Inside a robot's lower arm a motor drives the elbow through a toothed belt. Design the piece that holds the motor and lets the belt be tensioned.

Datum: motor axis on the arm's milled face, y along the belt.
- Arm: the face offers 94 × 72 mm, with an opening 66 wide and 67 high for the motor. M4 threads at (±38, ±16).
- Motor: 1.1 kg, 60 mm square. Its 8 mm flange lies in the opening, front level with the face. Ø50 pilot, 2.5 mm high; four clearance holes for M4 on Ø70, screws entering from behind.
- The pulley, Ø41 over its flange, is already on the shaft when this piece is fitted.
- Belt: adjustment of ±1 mm along y. Peak pull 100 N, 14 mm in front of the face.
- 2,500 a year, in dry rooms.

The motor hangs in an opening larger than itself, so a flat plate bridges the opening from the front. It is 90 × 64 mm, laser cut from S235 and zinc plated.

The thickness is 5 mm because the motor's screws thread into it. Steel gives M4 a sound thread in that depth, where aluminium would want 6 to 8 mm.

The centre hole is Ø50.4. It locates the motor's pilot and passes over the Ø41 pulley.

Four slots take the screws into the arm. They are 4.7 mm wide with 2 mm between their end centres, along the belt, which gives the ±1 mm. Plate and motor slide together, so the motor stays square while the belt is tensioned. The screws need washers that bridge the slots, so that the setting stays.

CAD program (build123d, mm):

```python
"""Elbow motor plate."""

import math
from collections import namedtuple
from build123d import *

Flat = namedtuple("Flat", "way level size at rise inner", defaults=((0, 0), 4, 0))  # size: a diameter, or width, height and corner radius
Seat = namedtuple("Seat", "way level d depth at inner lead", defaults=((0, 0), None, 0.5))  # inner: the opening in its floor; None if it has no floor
Stub = namedtuple("Stub", "way level d length clear lead", defaults=(0.5,))  # clear: the diameter that is cut free round it
Holes = namedtuple("Holes", "way level points d depth kind through sink", defaults=("drill", True, None))  # sink: a counterbore's diameter and depth
Mark = namedtuple("Mark", "way level start end")  # a V groove that runs out over an edge; two of them meet when an axis stands at its zero
Motor = namedtuple("Motor", "side corner flange pilot shaft shaft_length stator brake brake_d encoder encoder_d rotor_d holes end_m")


def polar(r, angle, at=(0, 0)):
    return at[0] + r * math.cos(math.radians(angle)), at[1] + r * math.sin(math.radians(angle))


def circle_of(d, count, start=0, at=(0, 0)):
    return tuple(polar(d / 2, start + 360 * k / count, at) for k in range(count))


def corners(u, v, at=(0, 0)):
    return tuple((at[0] + a * u, at[1] + b * v) for a, b in ((-1, -1), (1, -1), (1, 1), (-1, 1)))


def sign(way):
    return -1 if way[0] == "-" else 1


def spot(way, level, at=(0, 0)):
    u, v = at
    return Vector({"X": (level, u, v), "Y": (u, level, v), "Z": (u, v, level)}[way[-1]])


def toward(way):
    return spot(way, sign(way))


def across(way, level):
    """The sketch plane square to an axis."""
    return {"X": Plane.YZ.offset(level), "Y": Plane.XZ.offset(-level), "Z": Plane.XY.offset(level)}[way[-1]]


def facing(way, level, at=(0, 0)):
    """A place on a face, with its z pointing out of that face."""
    return Plane(spot(way, level, at), across(way, 0).x_dir, toward(way)).location


ARM_LENGTH = 270
PITCH = {2.5: 0.45, 3: 0.5, 4: 0.7, 5: 0.8, 6: 1.0, 10: 1.0}
CLEAR = {2.5: 2.9, 3: 3.4, 4: 4.5, 5: 5.5, 6: 6.6}
MARK_DEPTH = 0.8
MOTOR_200 = Motor(60, 6, 8, 50, 11, 24, 42, 27, 54, 20, 30, 30, circle_of(70, 4, 45), 4)
ELBOW_CENTRES = 152.5
MOTOR_PLATE = 5
TENSION = 2
ARM_FLOOR = 61
CROSS_AT = (0, ARM_LENGTH - ELBOW_CENTRES)
ARM_MOTOR_PAD = Flat("+X", ARM_FLOOR + 1, (94, 80, 6), CROSS_AT)
ARM_MOTOR_HOLES = Holes("+X", ARM_MOTOR_PAD.level, corners(38, 16, CROSS_AT), 4, 9, "tap", False)


def outline(size, *points):
    """Circles of a diameter, or rounded rectangles of width, height and corner radius."""
    with BuildSketch() as sketch:
        with Locations(*(points or [(0, 0)])):
            if not isinstance(size, tuple):
                Circle(size / 2)
            elif len(size) == 3:
                RectangleRounded(*size)
            else:
                Rectangle(*size)
    return sketch.sketch


def groove(start, end, width):
    with BuildSketch() as sketch:
        SlotCenterPoint((Vector(start) + Vector(end)) / 2, end, width)
    return sketch.sketch


def pad(axis, sketch, start, end, draft=0, mode=Mode.ADD):
    """Extrudes a sketch along an axis from one level to another; with draft it narrows on the way."""
    plane = across(axis, start)
    prism = extrude([f if f.normal_at().Z > 0 else f.mirror(Plane.XY) for f in sketch.faces()], abs(end - start), (0, 0, 1), taper=draft, mode=Mode.PRIVATE)
    add(plane * (prism if plane.z_dir.dot(spot(axis, end - start)) > 0 else prism.mirror(Plane.XY)), mode=mode)


def pocket(axis, sketch, start, end, draft=0):
    pad(axis, sketch, start, end, draft, Mode.SUBTRACT)


def turned(profile):
    """A solid of revolution about z from (radius, z) corners."""
    with BuildPart() as part:
        with BuildSketch(Plane.XZ):
            Polygon(*dict.fromkeys(profile), align=None)
        revolve(axis=Axis.Z)
    return part.part


def drill_size(holes):
    return {"tap": holes.d - PITCH.get(holes.d, 0), "ream": round(holes.d - 0.2, 1)}.get(holes.kind, holes.d)


def full_depth(holes):
    """How deep a hole has its full size: a through hole runs out past the wall."""
    return holes.depth + holes.through * (2 * PITCH[holes.d] if holes.kind == "tap" else 0.5)


def drill_depth(holes):
    return full_depth(holes) + {"tap": 1.5 * PITCH.get(holes.d, 0) + 0.1, "ream": 0.7}.get(holes.kind, 0)


def hole_shape(holes):
    r, core, full, deep = holes.d / 2, drill_size(holes) / 2, full_depth(holes), drill_depth(holes)
    mouth = [(r + 0.3, 0), (r, -0.3)] if holes.kind == "ream" else [(r, 0)]
    if holes.sink:
        mouth = [(holes.sink[0] / 2, 0), (holes.sink[0] / 2, -holes.sink[1]), (r, -holes.sink[1])]
    return turned([(0, 0), *mouth, (r, -full), (core, -full), (core, -deep), (0, -deep - core * math.tan(math.radians(20)))])


def machine(*features, on=Location()):
    """Cuts faces, seats, stubs, marks and holes into the part that is being built."""
    for f in features:
        s = sign(f.way)
        if isinstance(f, Flat):
            area = outline(f.size, f.at)
            pocket(f.way, area - outline(f.inner, f.at) if f.inner else area, f.level, f.level + s * f.rise)
        elif isinstance(f, Seat):
            r = f.d / 2
            add(facing(f.way, f.level, f.at) * turned([(0, 0), (r + f.lead, 0), (r, -f.lead), (r, -f.depth), (0, -f.depth)]), mode=Mode.SUBTRACT)
        elif isinstance(f, Stub):
            r = f.d / 2
            add(facing(f.way, f.level) * turned([(r - f.lead, 0), (f.clear / 2, 0), (f.clear / 2, -f.length), (r, -f.length), (r, -f.lead)]), mode=Mode.SUBTRACT)
        elif isinstance(f, Mark):
            pocket(f.way, groove(f.start, f.end, 2 * MARK_DEPTH + 1), f.level + s * 0.5, f.level - s * (MARK_DEPTH - 0.05), 45)
        else:
            shape = hole_shape(f)
            add([on * facing(f.way, f.level, p) * shape for p in f.points], mode=Mode.SUBTRACT)


Plate = namedtuple("Plate", "blank thickness holes")  # the blank is laser cut; the holes are drilled and tapped


def motor_blank(motor, size, at, slots, angle):
    """A motor plate: the motor's pilot, and slots along the belt to tension it."""
    with BuildSketch() as sketch:
        add(outline(size, at))
        Circle(motor.pilot / 2 + 0.2, mode=Mode.SUBTRACT)
        with Locations(*slots.points):
            SlotCenterToCenter(TENSION, CLEAR[slots.d] + 0.2, angle, mode=Mode.SUBTRACT)
    return sketch.sketch


def about(holes, centre):
    return holes._replace(points=tuple((u - centre[0], v - centre[1]) for u, v in holes.points))


def elbow_motor_blank():
    return motor_blank(MOTOR_200, (90, 64, 6), (0, 0), about(ARM_MOTOR_HOLES, CROSS_AT), 90)


def motor_taps(motor, thickness=MOTOR_PLATE):
    return [Holes("+Z", thickness, motor.holes, 4, thickness, "tap")]


ELBOW_MOTOR_PLATE = Plate(elbow_motor_blank, MOTOR_PLATE, motor_taps(MOTOR_200))
p = ELBOW_MOTOR_PLATE

with BuildPart() as part:
    extrude(p.blank(), p.thickness)
    machine(*p.holes)

result = part.part
```
